If a rail car overruns its limit switches, its buffers hit stops on the floor. This part is the face that one buffer strikes. Heights are from the floor, widths from the buffer's axis.

- The buffer is 80 mm in diameter, with its axis 70 mm up. It pushes with up to 30 kN.
- The face stands on a base plate 200 mm wide, whose top is at 15 mm.
- Behind it, on the axis, an upright rib 15 mm thick and 90 mm high takes the push to the base.
- The car's bumper bar passes over the stop, with its underside at 125 mm. It must not touch.
- Wet greenhouse floor.

Needed: 48 a year.

A single rib backs the face, so the plate has to carry the buffer's two flanks as short cantilevers. About 38% of the 30 kN lands on each side of the rib, some 14 mm out from it: 155 N m. A plate 20 mm thick and 95 mm high sees about 25 MPa from that, so plain S235 is ample.

The outline is 100 x 95 mm. The width gives the 80 mm buffer 10 mm on each side. The height runs from the base at 15 mm to 110 mm, which is the buffer's upper edge and stays 15 mm below the passing bar.

Laser cutting gives the finished outline in one step, with corners rounded to 5 mm. The plate has no holes: it is welded to base and rib.

The model, in build123d:

```python
"""End stop."""

from build123d import *

X = Vector(1, 0, 0)
Y = Vector(0, 1, 0)
END_STOP = (100, 20, 95)
END_BASE = (200, 250, 15)


def mid(size, at=0):
    return at - size / 2, at + size / 2


def across(way, at=0):
    """The sketch plane square to an axis, with the other two axes in their order."""
    return Plane.YZ.offset(at) if way == X else Plane.XZ.offset(-at) if way == Y else Plane.XY.offset(at)


def slab(way, us, vs, span, r=2):
    """A plate with round corners, square to way."""
    with BuildSketch(across(way, min(span))) as outline:
        with Locations((sum(us) / 2, sum(vs) / 2)):
            RectangleRounded(abs(us[1] - us[0]), abs(vs[1] - vs[0]), r)
    extrude(outline.sketch, amount=abs(span[1] - span[0]), dir=way)


width, t, height = END_STOP
with BuildPart() as stop:
    slab(Y, mid(width), (END_BASE[2], END_BASE[2] + height), (-t, 0), 5)

result = stop.part
```
